Each driven wheel of a 6 kg vehicle needs a shaft that extends its gear motor and carries the wheel. Four per vehicle, 400 a year.

Distances outward from the gearbox's face:
- Motor shaft: 6 mm, ends at 21, with a flat (5.5 across) over the last 12. The gearbox boss ends at 6.
- Ball bearing 8 × 16 × 5 from 31.5 to 36.5, in a fixed housing whose bore is 17 up to 25. The housing leaves the outer ring free to slide, so the shaft must locate the inner ring.
- A spacer, 8.1 bore, follows to 41.5.
- Wheel hexagon, 6 mm bore, from 41.5 to 47.5, driven by a 2 mm cross pin at 43.5. Then a 3.5 mm wheel web and an M4 flange nut, 4.6 high.
- Torque 2 N·m peak; 15 N of wheel load at 47.
- Wet grass. The shaft must come off for service.

All functions lie on one axis, so the part is turned from bar. Stainless 303 cuts freely and stands wet grass.

The inner end is a 15 mm coupling, 1 mm inside the housing's bore all round. It starts 0.5 mm clear of the gearbox boss and is bored 6.02 mm to a depth of 14.5, so it is pushed home on the motor shaft's end. Two M4 set screws at 11 and 17 press on the flat and come loose for service.

A 10 mm neck ends in a shoulder at 31.5. The wheel nut clamps hexagon, spacer and inner ring against it, which fixes the bearing without a clip. An 8 mm journal follows, then 5.96 mm for the hexagon and the M4 thread, which ends at 57.5, beyond the nut.

At 2 N·m the cross pin sees 2,000/5.96 = 336 N at each side, or 107 MPa in shear. Its hole is 1.98 mm, so it stays put.

The model, in build123d:

```python
"""Stub axle."""

from build123d import *

TYRE_Y = 167
HUB_HEX_L = 6
CASE_Y = 120
D_SHAFT = 6
D_SHAFT_L = 21
BEARING_BORE = 8
BEARING_W = 5
AXLE_SPACER_L = 5
COUPLING_D = 15
COUPLING_FROM = 6.5
COUPLING_TO = 23
SET_SCREWS_AT = (11, 17)
COUPLING_DEPTH = D_SHAFT_L - COUPLING_FROM  # the stub axle is pushed home on the shaft's end
SLEEVE_D, STUB_D, STUB_THREAD, STUB_END = 10, 6, 4, 57.5
PIN_SEAT = 1.98
PIN_SLOT_DEPTH = 4
HUB_FACE = TYRE_Y - CASE_Y + 0.5
HEX_AT = HUB_FACE - HUB_HEX_L
CROSS_PIN_AT, BEARING_AT = HEX_AT + PIN_SLOT_DEPTH / 2, HEX_AT - AXLE_SPACER_L - BEARING_W
DOWN = (Align.CENTER, Align.CENTER, Align.MAX)
CUT = Mode.SUBTRACT


def at(x, y, z, way=(0, 0, 1)):
    """A place whose z axis points out of the work."""
    return Location(Plane((x, y, z), z_dir=way))


def outline(points):
    """The points of a face, always counter-clockwise."""
    turn = sum(a[0] * b[1] - b[0] * a[1] for a, b in zip(points, [*points[1:], points[0]]))
    return list(points) if turn > 0 else list(points)[::-1]


def polygon(points, mode=Mode.ADD):
    return Polygon(*outline(points), align=None, mode=mode)


def holes(places, d, depth):
    with Locations(*places):
        Cylinder(d / 2, depth, align=DOWN, mode=CUT)


def lead_in(places, d, size=0.4):
    with Locations(*places):
        Cone(d / 2, d / 2 + size, size, align=DOWN, mode=CUT)


def turned(points):
    """A solid of revolution about z, from its (radius, z) corners."""
    with BuildPart() as part:
        with BuildSketch(Plane.XZ):
            polygon(points)
        revolve(axis=Axis.Z)
    return part.part


STUB_PROFILE = [(STUB_THREAD / 2 - 0.5, STUB_END), (STUB_THREAD / 2, STUB_END - 0.5), (STUB_THREAD / 2, HUB_FACE - 0.5), (STUB_D / 2 - 0.32, HUB_FACE - 0.5), (STUB_D / 2 - 0.02, HUB_FACE - 0.8),
                (STUB_D / 2 - 0.02, HEX_AT - 1), (BEARING_BORE / 2 - 0.3, HEX_AT - 1), (BEARING_BORE / 2, HEX_AT - 1.3), (BEARING_BORE / 2, BEARING_AT), (SLEEVE_D / 2, BEARING_AT),
                (SLEEVE_D / 2, COUPLING_TO), (COUPLING_D / 2, COUPLING_TO), (COUPLING_D / 2, COUPLING_FROM)]

with BuildPart() as axle:
    add(turned([(0, STUB_END), *STUB_PROFILE, (0, COUPLING_FROM)]))
    mouth = [at(0, 0, COUPLING_FROM, (0, 0, -1))]
    holes(mouth, D_SHAFT + 0.02, COUPLING_DEPTH)
    lead_in(mouth, D_SHAFT + 0.02, 0.3)
    holes([at(0, COUPLING_D / 2, z, (0, 1, 0)) for z in SET_SCREWS_AT], 4, COUPLING_D / 2)
    holes([at(0, STUB_D, CROSS_PIN_AT, (0, 1, 0))], PIN_SEAT, 2 * STUB_D)

result = axle.part
```
